- Three of these set the distance between a brake's magnet and its fixed plate.
- Between the two lie an armature of 3.6 ±0.01 mm and a lined disc of 4 ±0.02 mm. The free gap must come out between 0.1 and 0.3 mm with no adjustment.
- An M3 screw passes through each collar, on an 85 mm circle.
- The armature slides 0.2 mm along the collars, and they keep it from turning against 5.7 N m. Its notches will be cut to suit, and it is put on after the collars.
- Room: outside the 74 mm disc and inside the 94 mm rim.
- Lining dust, no oil; 9,000 pieces a year.

Length is what matters here: 3.6 + 4 + 0.2 = 7.8 mm. Held to ±0.02, it keeps the gap between 0.15 and 0.25 mm with the other two tolerances at their worst.

A collar is turned, drilled and parted off the bar in one clamping, so free-cutting steel suits it. Zinc plating protects it.

The outside is 7 mm. On the 85 mm circle that leaves 2 mm to the disc and 1 mm to the rim, and 1.8 mm of wall round the 3.4 mm screw hole. Each collar takes 5,700/(42.5 × 3) = 45 N from the armature, which is little for that wall.

One outer edge has a 0.3 mm chamfer, which leads the armature's notches on.

The part in CadQuery (millimetres):

```python
"""Brake collar."""

import cadquery as cq

CLEAR = {2: 2.2, 2.5: 2.9, 3: 3.4, 4: 4.5, 5: 5.5, 6: 6.6}  # ISO 273 clearance holes
AIR_GAP = 0.2
PLATE_T = 3.6
DISC_WEB = 1.5
LINING_T = 1.25
DISC_T = DISC_WEB + 2 * LINING_T  # ground to this on both linings once they are bonded; LINING_T includes the adhesive
COLLAR_D = 7
COLLAR_M = 3
COLLAR_L = AIR_GAP + PLATE_T + DISC_T

collar = (
    cq.Workplane("XY")
    .circle(COLLAR_D / 2)
    .extrude(COLLAR_L)
    .faces(">Z")
    .edges()
    .chamfer(0.3)
    .faces(">Z")
    .workplane()
    .hole(CLEAR[COLLAR_M])
)

result = collar
```
